This part carries a food gripper's head under a robot wrist and brings it air. Datum: robot face, z = 0, gripper axis; the fingers close along x.

- Robot: ISO 9409-1-50-4-M6 (31.5 mm H7 recess); a 6 mm pin, pressed in at y = −25.
- Head: flat joint, 66 mm across, at z = −50. Four M6 screws from above, in line with the robot's, through 9 × 4.15 mm steel sleeves pressed in here.
- From the head rise a 19 mm air nipple (6 mm) with a 19 × 2 O-ring, 4 mm pegs (2.5 mm) at y = ±16.5, and screw heads (1.2 mm) at radius 25 on both axes.
- Robot-side rim seal: 61 mm raised face, land 1 mm lower, groove 1.4 mm wide, its floor 2.5 mm below that face.
- G1/4 port facing −y, no air through the wrist; −60 to +20 kPa.
- 10 N m bending; daily wash-down; under 60 g.
- 3,000 a year.

Under 60 g rules out steel, and 3,000 a year pays for a mould, so I choose injection moulded PA6-GF30 in a food-contact grade.

The shape is a spool: two discs on a 24 mm column, with the space between them open for both sets of screws. The column is the air duct, closed 2.6 mm below the recess inside the centring ring. Without its ribs it has 790 mm³ of section modulus, so 10 N m gives 13 MPa. Four ribs with gussets stiffen the discs.

Two slides form the outside, so the discs' inner faces have 0.6° of draft. Flat 13 mm seats keep the screw heads square. Shallow pockets thin the discs and clear the screw heads below. Blends of 1 to 2.5 mm where column, ribs, port and discs meet let those corners be cleaned.

Polyamide swells in water. The centring ring is therefore milled after conditioning, to 31.4 mm. The foot's bore has a 22.1 mm gland, which squeezes the O-ring by about 22%.

The part in CadQuery (millimetres):

```python
"""Stem, drawn upright from its foot: the joint with the head is at z = 0, and the robot's face, the brief's datum, at z = 50."""

from math import cos, degrees, hypot, radians, sin, tan
import cadquery as cq

RIM_R = 33
STEM_H = 50
BOLT_R = 25  # ISO 9409-1-50-4-M6; the gripper's own screws lie on the same circle
BOLT_ANGLES = (45, 135, 225, 315)
DRAFT = 0.6  # of moulded walls, the inner faces of foot and flange among them
FIT = 0.15  # play a side between moulded pieces
LEAD_IN = 0.4
SEAL_R = 30.5  # the raised face that the seal is stretched round
SEAL_SEAT = 1  # from that face down to the land under the seal
GROOVE_DEPTH, GROOVE_W, GROOVE_LEAN = 2.5, 1.4, 8  # takes the seal's leg, so that its crown has a tall section to give in
SPOOL_H = STEM_H - SEAL_SEAT
DISC_T = 4.2  # at the washers' seats
RIM_LEAN, RIM_LAND = 20, 0.5
COLUMN_R = 12
RIB_T = 3  # at the bolt circle; the ribs taper outward by the draft
RIB_R = 16
RIB_BLEND = 2.5
FOOT_BLEND = 2
FLANGE_BLEND = 1  # smaller under the flange, where the gussets would make a lump
GUSSET_H = 5.8  # at the rim
GUSSET_SLOPE = 15
GUSSET_KNEE = 3
EDGE_R = 0.5
PAD_D, PAD_Y = 13, 10.5  # flat seats for the sealing washers, which run out into the drafted discs at that y
POCKET_R, POCKET_DEPTH, POCKET_CORNER, POCKET_BLEND = 29, 2, 0.9, 0.7
SHOULDER_R = 17.5
BOLT_BOSS_D, BOLT_HOLE_D = 10.6, 6.6
WEB_T = 1.6
SPIGOT_D, SPIGOT_BORE, SPIGOT_H = 31.5, 27.5, 3  # centring ring of ISO 9409-1-50-4-M6
SPIGOT_FLOOR, SPIGOT_ROOT, SPIGOT_LEAD = 0.3, 0.2, 1.3
SPIGOT_PLAY = 0.1
PIN_DEPTH = 4
PIN_BOSS_D = 9.4
PIN_HOLE_D = 5.93
PORT_BOSS_D, PORT_FACE, PORT_Z = 18, 18, SPOOL_H / 2
PORT_D = 13.157
PORT_DEPTH = 14
PORT_MOUTH_D, PORT_BLEND = 13.6, 1.6
AIR_ROOF = 2.9  # over the bore of the column
FOOT_HUB_R, FOOT_BOSS_D, FOOT_POCKET_DEPTH = 14, 13, 1.5
ORING_BORE = 19
GLAND_D = 22.1
GLAND_H = 2.7
SLEEVE_D = 9
SLEEVE_HOLE_D = SLEEVE_D - 0.05  # press fit on its knurl
NIPPLE_D = ORING_BORE
KEY_D, KEY_L, KEY_R, KEY_BOSS_D = 4, 2.5, 16.5, 7.6  # two pegs rise from the head into the stem, and set the port square to the fingers
BOLTS = [(BOLT_R * cos(radians(a)), BOLT_R * sin(radians(a))) for a in BOLT_ANGLES]
KEYS = [(0, -KEY_R), (0, KEY_R)]


def slope(angle):
    return tan(radians(angle))


def radius_of(point):
    return hypot(point.x, point.y)


def polar(r, angle):
    """A place at radius r, turned with its angle."""
    return cq.Location((0, 0, 0), (0, 0, 1), angle) * cq.Location((r, 0, 0))


def at_height(body, z, r):
    """The edges that lie level at height z, within radius r."""
    return body.newObject([
        e for e in body.edges().vals()
        if all(abs(e.positionAt(t).z - z) < 1e-4 for t in (0, 0.3, 0.7, 1)) and radius_of(e.positionAt(0.5)) < r
    ])


def sharp_edges(body, where):
    """The edges at which two faces meet at an angle, if their midpoints pass the test."""
    shape = body.val()
    found = []
    for edge in body.edges().vals():
        middle = edge.positionAt(0.5)
        if not where(middle):
            continue
        faces = edge.ancestors(shape, "Face").Faces()
        if len(faces) == 2 and degrees(faces[0].normalAt(middle).getAngle(faces[1].normalAt(middle))) > 5:
            found.append(edge)
    return body.newObject(found)


def turned(points, *blends, z=0):
    """A section turned about the Z axis, after its corners are rounded: each blend is a radius and the corners that take it."""
    section = cq.Sketch().polygon([*points, points[0]])
    for radius, corners in blends:
        for corner in corners:
            section = section.reset().vertices(cq.selectors.NearestToPointSelector((*corner, 0))).fillet(radius)
    return cq.Workplane("XZ", origin=(0, 0, z)).placeSketch(section.reset()).revolve(360, (0, 0, 0), (0, 1, 0))


def led_hole(d, depth, lead):
    """A hole that hangs from z = 0, with a lead-in chamfer at its mouth."""
    return turned([(0, 0), (0, -depth), (d / 2, -depth), (d / 2, -lead), (d / 2 + lead, 0)])


def seal_room():
    """The land and groove for a rim seal, round the raised face of the flange."""
    mouth = SEAL_R + GROOVE_W
    floor = [(SEAL_R, -GROOVE_DEPTH), (mouth - (GROOVE_DEPTH - SEAL_SEAT) * slope(GROOVE_LEAN), -GROOVE_DEPTH)]
    section = [*floor, (mouth, -SEAL_SEAT), (RIM_R + 1, -SEAL_SEAT), (RIM_R + 1, 0), (SEAL_R, 0)]
    return turned(section, (EDGE_R / 2, floor), z=STEM_H)


def rim_radius(z):
    """The stem's conical rim, z above the foot's face."""
    return RIM_R - (z - RIM_LAND) * slope(RIM_LEAN)


def disc_height(y):
    """The inner face of foot and flange, which falls toward front and back."""
    return DISC_T + (PAD_Y - abs(y)) * slope(DRAFT)


def stem_spool():
    """Column, four ribs and their gussets between two discs, with every corner blended."""
    over = RIM_R + 9
    knee = GUSSET_H + (rim_radius(GUSSET_H) - RIB_R) * slope(GUSSET_SLOPE)
    half = [(RIM_R, 0), (RIM_R, RIM_LAND), (rim_radius(GUSSET_H), GUSSET_H), (RIB_R, knee)]
    outline = half + [(r, SPOOL_H - z) for r, z in reversed(half)]
    root_t, end_t = (RIB_T / 2 + (BOLT_R - r) * slope(DRAFT) for r in (0, over))
    rib = [(0, -root_t), (over, -end_t), (over, end_t), (0, root_t), (-over, end_t), (-over, -end_t), (0, -root_t)]
    column = (
        cq.Sketch()
        .circle(COLUMN_R)
        .polygon(rib)
        .polygon(rib, angle=90)
        .clean()
        .vertices(cq.selectors.BoxSelector((-RIB_R, -RIB_R, -1), (RIB_R, RIB_R, 1)))
        .fillet(RIB_BLEND)
        .reset()
    )
    disc = (
        cq.Workplane("YZ")
        .polyline([(-over, 0), (over, 0), *[(y, disc_height(y)) for y in (over, 0, -over)]])
        .close()
        .extrude(over, both=True)
    )
    spool = (
        cq.Workplane("XY")
        .placeSketch(column)
        .extrude(SPOOL_H)
        .union(disc)
        .union(disc.mirror("XY", (0, 0, SPOOL_H / 2)))
    )
    for z, blend in ((DISC_T, FOOT_BLEND), (SPOOL_H - DISC_T, FLANGE_BLEND)):
        spool = sharp_edges(spool, lambda p: abs(p.z - z) < 1 and radius_of(p) < over - 1).fillet(blend)
    spool = spool.intersect(
        turned(
            [(0, 0), *outline, (0, SPOOL_H)],
            (GUSSET_KNEE, (outline[3], outline[4])),
            (3 * EDGE_R, (outline[2], outline[5])),
        )
    )
    return sharp_edges(spool, lambda p: DISC_T / 2 < p.z < SPOOL_H - DISC_T / 2).fillet(EDGE_R)


def stem_pockets(depth, inner_r, boss_d, pins, pin_boss_d):
    """The shallow pockets of flange or foot, between the bolts' bosses, their webs and the bosses of the pins; their rounded floors lie at z = 0."""
    plan = (
        cq.Sketch()
        .push([polar(0, BOLT_ANGLES[0])])
        .circle(POCKET_R)
        .circle(inner_r, mode="s")
        .reset()
        .push([polar(BOLT_R, a) for a in BOLT_ANGLES])
        .circle(boss_d / 2, mode="s")
        .reset()
    )
    for angle in BOLT_ANGLES[:2]:
        plan = plan.rect(2 * RIM_R, WEB_T, angle=angle, mode="s")
    plan = plan.push(pins).circle(pin_boss_d / 2, mode="s").reset()
    plan = plan.vertices().fillet(POCKET_CORNER).reset()
    return cq.Workplane("XY").placeSketch(plan).extrude(depth).edges("<Z").fillet(POCKET_BLEND)


def stem_moulding():
    """The stem without its port, its air bore and the pin's hole."""
    stem = stem_spool()
    # boss of the air port
    boss = (
        cq.Workplane("XY", origin=(0, 0, PORT_Z))
        .polyline([(0, 0), (PORT_BOSS_D / 2 + PORT_FACE * slope(DRAFT), 0), (PORT_BOSS_D / 2, -PORT_FACE), (0, -PORT_FACE)])
        .close()
        .revolve(360, (0, 0, 0), (0, 1, 0))
    )
    stem = stem.union(boss)
    stem = sharp_edges(stem, lambda p: abs(p.z - PORT_Z) < PORT_BOSS_D and p.y > 1 - PORT_FACE).fillet(PORT_BLEND)
    stem = stem.faces("|Y").faces("<Y").edges().fillet(EDGE_R / 2)
    # flat seats for the washers
    x, y = BOLTS[0]
    for z in (DISC_T - 1, SPOOL_H - DISC_T):
        seats = (
            cq.Workplane("XY", origin=(0, 0, z))
            .pushPoints([(-x, 0), (x, 0)])
            .slot2D(2 * y + PAD_D, PAD_D, 90)
            .extrude(1)
        )
        stem = stem.union(seats)
    # flange: raised face, the seal's groove, pockets, centring ring and bolt holes
    stem = stem.union(cq.Workplane("XY", origin=(0, 0, SPOOL_H)).circle(RIM_R).extrude(SEAL_SEAT))
    stem = stem.cut(seal_room())
    pockets = stem_pockets(POCKET_DEPTH, SHOULDER_R, BOLT_BOSS_D, [polar(BOLT_R, -90)], PIN_BOSS_D)
    stem = stem.cut(pockets.translate((0, 0, STEM_H - POCKET_DEPTH)))
    stem = at_height(stem, STEM_H, SEAL_R - 0.5).fillet(EDGE_R)
    inner, outer, top = SPIGOT_BORE / 2, (SPIGOT_D - SPIGOT_PLAY) / 2, STEM_H + SPIGOT_H
    ring = [(inner, STEM_H), (outer, STEM_H), (outer, top - SPIGOT_LEAD), (outer - SPIGOT_LEAD * slope(30), top), (inner, top)]
    stem = stem.union(turned(ring, (EDGE_R / 2, [(inner, top)])))
    stem = stem.cut(cq.Workplane("XY", origin=(0, 0, STEM_H)).circle(inner).extrude(-SPIGOT_FLOOR))
    stem = at_height(stem, STEM_H - SPIGOT_FLOOR, outer).fillet(EDGE_R)
    stem = at_height(stem, STEM_H, outer + 0.1).fillet(SPIGOT_ROOT)
    bolt_hole = led_hole(BOLT_HOLE_D, SEAL_SEAT + DISC_T, 0.15)
    for x, y in BOLTS:
        stem = stem.cut(bolt_hole.translate((x, y, STEM_H)))
    # underside of the foot: pockets, and the holes for pegs and sleeves
    pockets = stem_pockets(FOOT_POCKET_DEPTH, FOOT_HUB_R, FOOT_BOSS_D, [polar(-KEY_R, 90), polar(-KEY_R, -90)], KEY_BOSS_D)
    stem = stem.cut(pockets.rotate((0, 0, 0), (0, 1, 0), 180).translate((0, 0, FOOT_POCKET_DEPTH)))
    key_hole = led_hole(KEY_D + 2 * FIT, KEY_L + 2 * FIT, LEAD_IN).rotate((0, 0, 0), (1, 0, 0), 180)
    for x, y in KEYS:
        stem = stem.cut(key_hole.translate((x, y, 0)))
    sleeve_hole = led_hole(SLEEVE_HOLE_D, DISC_T, LEAD_IN).rotate((0, 0, 0), (1, 0, 0), 180)
    for x, y in BOLTS:
        stem = stem.cut(sleeve_hole.translate((x, y, 0)))
    return stem


def air_bore():
    # The hollow of the column, open at the foot, where it takes the nipple and its O-ring
    gland, mouth, roof = GLAND_D / 2, NIPPLE_D / 2 + FIT, STEM_H - AIR_ROOF
    end = (mouth - (roof - GLAND_H) * slope(DRAFT), roof)
    return turned(
        [(0, 0), (gland + LEAD_IN, 0), (gland, LEAD_IN / slope(30)), (gland, GLAND_H), (mouth, GLAND_H), end, (0, roof)],
        (1, [end]),
        (EDGE_R / 2, [(gland, GLAND_H), (mouth, GLAND_H)]),
    )


pin_hole = led_hole(PIN_HOLE_D, PIN_DEPTH, LEAD_IN).translate((0, -BOLT_R, STEM_H))
port = (
    led_hole(PORT_D, PORT_DEPTH, (PORT_MOUTH_D - PORT_D) / 2)
    .rotate((0, 0, 0), (1, 0, 0), 90)
    .translate((0, -PORT_FACE, PORT_Z))
)

result = stem_moulding().cut(air_bore()).cut(pin_hole).cut(port)
```
